It closes the back of a charging socket: it stops five contacts from being pushed out, shields their crimps and carries the plug lock. Datum: socket axis on the body's rear face, y up, mm.

- Contacts, as position / rear of collar ahead of the face / end of crimp behind it: PE (0, 0) / 6.5 / 6.5; L1, N (±16, 0) / 3.5 / 9.5; CP (−8, 11.2) / 1.5 / 4.5; PP (8, 11.2) / 3.5 / 2.5.
- Collars 10.5 (power) and 6.5 (pilot), in bores 0.3 larger; crimp barrels 5.2 and 2.
- Body: 2.9 screws at (±20.5, ±12); only its five contact tubes and four screw posts reach the rear face. Its shell ends 9 ahead of that, with outline radius 28.3, flat at y 21.3.
- Lock actuator: on the same plane, 30 wide, y 21.6 to 43; 2.9 screws (±9, 34).
- Two heat probes, 3 × 10, with 4 kV insulation of their own, close to L1 and N but insulated from them.
- Plug's push: 100 N. Tug on a locked plug: 250 N outward, on the lock's 4 mm pin, which reaches 7 into the mouth through a 4.4 hole in the body's 2.5 wall. Room behind: 15.
- 230 V, 32 A; 20,000 a year.

The part touches warm live metal and must not creep under the contacts' push, so it is moulded in PBT-GF30 V0.

A 2.5 mm plate covers the body's rear and runs up to y 43 under the lock actuator, so one piece holds both. The plug's 100 N comes to 25 N on each of the four body screws. A 250 N tug on a locked plug bears on the body at the pin's hole. Taken at the middle of the pin's reach, it acts 3.5 + 1.25 = 4.75 mm from the middle of the wall, so the pin also prises at the arm with about 1.2 N·m. That is some 49 MPa across the two actuator holes, where 23.4 × 2.5 mm is left, against roughly 120 MPa for this plastic when cool. But a plug is locked while it charges, when the socket is warm: at 90 °C the plastic keeps only about half, some 60 MPa, so the arm holds with little to spare.

In front, a spigot rises behind every collar. The spigots are 1.5, 3.5 or 6.5 mm tall, because the contacts stand at different depths so as to make in the right order. Behind, shrouds reach 11 mm back, past the longest crimp. Bores of 5.8 and 2.6 mm pass the barrels.

The probes sit in blind pockets 6.2 mm above L1 and N. About 1.7 mm of plastic parts each from the barrel's bore: near enough to feel the heat, with solid insulation between. At the open rear ends, though, the way from crimp to probe is only about 3.2 mm: 1.5 along the bore and 1.7 across the rim. That is too little between mains and a low-voltage circuit, so the probes must have their own 4 kV insulation.

CAD program (FreeCAD, mm):

```python
"""Retainer. z runs to the front along the socket's axis; the body's rear face, the brief's datum, is at z = -34."""

import FreeCAD as App
import Part
from FreeCAD import Vector
from math import radians, tan

SKIN = 2.5
THIN = 2
DRAFT = 1
FINE_DRAFT = 0.6
ST29_CLEAR = 3.3
MOUTH_R = 26.05
MOUTH_FLAT = 19.05
BODY_END = -34
RETAINER_END = -45
PROBE = 3
PROBE_Y = 6.2
POWER, PILOT = (10.5, 5.2), (6.5, 2)  # collar, barrel
SLEEVE_L = 26
COLLAR_L = 4
POLES = {"PE": (0, 0, 2.5, POWER), "L1": (16, 0, -0.5, POWER), "N": (-16, 0, -0.5, POWER),
         "CP": (-8, 11.2, -2.5, PILOT), "PP": (8, 11.2, -0.5, PILOT)}  # earth makes first, the control pilot last
PROBES = [(POLES[pole][0], PROBE_Y) for pole in ("L1", "N")]
RETAINER_SCREWS = [(x, y) for x in (-20.5, 20.5) for y in (-12, 12)]
ACTUATOR_W, ACTUATOR_TOP, ACTUATOR_SCREWS = 30, 43, [(-9, 34), (9, 34)]


def peg(x, y, d, z0, z1, draft):
    """A round boss or hole, d across at z0, that widens by its draft toward z1."""
    h = abs(z1 - z0)
    return Part.makeCone(d / 2, d / 2 + h * tan(radians(draft)), h,
                         Vector(x, y, z0), Vector(0, 0, z1 - z0))


def rounded(w, h, r, corner, t):
    """A plate (width, height, corner radius), t thick, from its low corner."""
    box = Part.makeBox(w, h, t, corner)
    return box.makeFillet(r, [e for e in box.Edges if e.BoundBox.ZLength > t / 2])


def flatted(r, flat, z, t):
    """A disc with a flat on top."""
    disc = Part.makeCylinder(r, t, Vector(0, 0, z))
    return disc.cut(Part.makeBox(3 * r, r, t, Vector(-1.5 * r, flat, z)))


z = BODY_END - SKIN
plate = flatted(MOUTH_R + THIN, MOUTH_FLAT + THIN, z, SKIN)
plate = plate.fuse(rounded(ACTUATOR_W, ACTUATOR_TOP, 3, Vector(-ACTUATOR_W / 2, 0, z), SKIN)).removeSplitter()

bosses = []
holes = [Part.makeCylinder(ST29_CLEAR / 2, SKIN, Vector(x, y, z))
         for x, y in RETAINER_SCREWS + ACTUATOR_SCREWS]
for x, y, front, (collar, barrel) in POLES.values():  # a spigot behind each collar, a shroud over each crimp
    top = front - SLEEVE_L - COLLAR_L
    bosses.append(peg(x, y, collar, BODY_END, top, -DRAFT))
    bosses.append(peg(x, y, collar, BODY_END, RETAINER_END, -DRAFT))
    holes.append(peg(x, y, barrel + 0.6, RETAINER_END, top, FINE_DRAFT))
for x, y in PROBES:  # pockets for the heat probes
    bosses.append(peg(x, y, 2 * PROBE, BODY_END, RETAINER_END, -DRAFT))
    holes.append(peg(x, y, PROBE + 0.1, BODY_END - SKIN, RETAINER_END, FINE_DRAFT))

retainer = plate.multiFuse(bosses).removeSplitter()
result = retainer.cut(holes).removeSplitter()
Part.show(result)
```
